This link joins the elbow of a welding robot to its wrist. Lengths run from the elbow socket's mouth.

- Elbow socket: Ø112 H8, 14 deep, with holes for 12 radial M5 screws 7.5 inside the mouth, at 30° pitch, one shifted 5°.
- Wrist socket: mouth at 413, facing back; Ø74 H8, 10.5 deep, with eight M4 screws 5.75 inside, at 45° pitch, one shifted 5°. Seen from the wrist, this shifted screw stands 47.5° clockwise of the elbow's.
- Rubber bands 1.5 thick cover both seams, reach 1.6 past each mouth, and finish at Ø124 and Ø84.
- Leads of Ø5.4 and Ø2.5 run through.
- A Ø37 hose is strapped alongside at 166, its centre 72 from the axis.
- Bending at the elbow end: 217 N m peak, 395 N m in a collision, in the elbow's plane; sideways, from the base joint with the upper arm upright, up to 459 and 892 N m.
- Both joints must seal to IP66.
- 500 a year.

The two sockets differ by 38 mm in diameter, so the link is a tube flared at one end. Sand casting in A356 over one core forms flare and bore together; only the ends need turning.

The tube is Ø84, flush with the wrist, and clears the hose by about 11 mm. Its wall is 4.5 mm. At 892 N m the stress is 892 000 / 21 200 = 42 MPa, low for this alloy. The flare to Ø124 ends within 40 mm of the elbow.

Each end has a turned spigot, 0.1 mm under its socket. The wall there is about 8 mm, so the radial screws have a full length of thread. A groove near each mouth takes a 1.5 mm O-ring, ahead of the screws. The screw holes run through into the bore behind it, so the screws go in with thread lock on the thread and under the head, as a sealant. Small steps of Ø121 and Ø81 carry the bands' edges.

The part in OpenSCAD (millimetres):

```openscad
// Forearm.

$fn = 96;
TURN_FN = 192;
eps = 0.01;

FOREARM = 570.15;       // J3 to J4
WRIST_OFFSET = 117.15;  // J4 to J5 and J5 to J6
PORT_FIT = 0.1;         // comes off the spigots that join the links
JOINT_GAP = 2;          // housing to the next link, under the band
BAND_T = 1.5;
INDEX_SHIFT = 5;        // one port screw is off its pitch, so that a link fits one way only
O_GROOVE_DEEP = 1.15;
O_GROOVE_W = 2;
O_GROOVE_Z = 1.9;

// Sizes of joint: [d, groove_l, socket, port_m, port_n]
MEDIUM = [124, 15, 112, 5, 12];
SMALL = [84, 11.5, 74, 4, 8];
SMALL_DROP = 48;
SMALL_PORT = WRIST_OFFSET - SMALL_DROP - JOINT_GAP;

function joint_r(s) = s[0] / 2;
function groove_r(s) = joint_r(s) - BAND_T;
function groove_l(s) = s[1];
function socket_depth(s) = groove_l(s) - 1;
function socket(s) = s[2];
function port_m(s) = s[3];
function port_n(s) = s[4];

FOREARM_TUBE_D = 84;
FOREARM_WALL = 4.5;
SPIGOT_WALL = 8;
FOREARM_FLARE = [13, 35];
CORNER_PORT = 90;
FOREARM_LENGTH = FOREARM - CORNER_PORT - SMALL_PORT;

function spigot_bore_r(s) = socket(s) / 2 - SPIGOT_WALL;

FOREARM_BORE = FOREARM_TUBE_D - 2 * FOREARM_WALL;
FOREARM_OUTSIDE = [
    [joint_r(MEDIUM), JOINT_GAP],
    [joint_r(MEDIUM), FOREARM_FLARE[0]],
    [FOREARM_TUBE_D / 2, FOREARM_FLARE[1]],
    [FOREARM_TUBE_D / 2, FOREARM_LENGTH - JOINT_GAP]
];
FOREARM_INSIDE = [
    [spigot_bore_r(MEDIUM), 0.5 - socket_depth(MEDIUM) - eps],
    [spigot_bore_r(MEDIUM), FOREARM_FLARE[0] + 1],
    [FOREARM_BORE / 2, FOREARM_FLARE[1] - 3],
    [FOREARM_BORE / 2, FOREARM_LENGTH - 22],
    [spigot_bore_r(SMALL), FOREARM_LENGTH - 4],
    [spigot_bore_r(SMALL), FOREARM_LENGTH + socket_depth(SMALL) - 0.5 + eps]
];

// The arc that rounds corner p, between its neighbours a and b.
function fillet(a, p, b, r, steps = 12) =
    let (
        u = (a - p) / norm(a - p),
        v = (b - p) / norm(b - p),
        half = acos(u * v) / 2,
        centre = p + (u + v) / norm(u + v) * r / sin(half),
        start = p + u * r / tan(half) - centre,
        from = atan2(start[1], start[0]),
        sweep = sign(cross(-u, v)) * (180 - 2 * half)
    )
    [for (i = [0 : steps])
        let (angle = from + sweep * i / steps)
        centre + r * [cos(angle), sin(angle)]];

// A half section through the points (radius, z), its flares blended.
module flowing(points, tube_d) {
    last = len(points) - 1;
    polygon([
        [0, points[0][1]],
        points[0],
        for (i = [1 : last - 1])
            each fillet(points[i - 1], points[i], points[i + 1],
                        points[i][0] <= tube_d / 2 ? 12 : 6),
        points[last],
        [0, points[last][1]]
    ]);
}

// Half section of a tube's end in its port, from the tip back to the flange.
module spigot(s) {
    r = (socket(s) - PORT_FIT) / 2;
    tip = 0.5 - socket_depth(s);
    polygon([
        [0, tip], [r - 1, tip], [r, tip + 1], [r, 0],
        [groove_r(s), 0], [groove_r(s), JOINT_GAP + eps], [0, JOINT_GAP + eps]
    ]);
}

// For a spigot's O-ring, about the mouth of its socket; to subtract.
module seal_groove(s) {
    translate([socket(s) / 2 - O_GROOVE_DEEP, -O_GROOVE_Z - O_GROOVE_W / 2])
        square([O_GROOVE_DEEP + 0.5, O_GROOVE_W]);
}

// Where the port's screws enter a spigot.
module spigot_taps(s) {
    for (i = [0 : port_n(s) - 1])
        rotate([0, 0, (i + 0.5) * 360 / port_n(s) + (i == 0 ? INDEX_SHIFT : 0)])
            translate([socket(s) / 2 - SPIGOT_WALL - 1, 0, -groove_l(s) / 2])
                rotate([0, 90, 0])
                    cylinder(d = port_m(s), h = SPIGOT_WALL + 1);
}

module far_section() {
    translate([0, FOREARM_LENGTH]) mirror([0, 1]) children();
}

module half_section() {
    difference() {
        union() {
            flowing(FOREARM_OUTSIDE, FOREARM_TUBE_D);
            spigot(MEDIUM);
            far_section() spigot(SMALL);
        }
        flowing(FOREARM_INSIDE, FOREARM_TUBE_D);
        seal_groove(MEDIUM);
        far_section() seal_groove(SMALL);
    }
}

difference() {
    rotate_extrude($fn = TURN_FN) half_section();
    spigot_taps(MEDIUM);
    translate([0, 0, FOREARM_LENGTH]) rotate([180, 0, 0]) spigot_taps(SMALL);
}
```
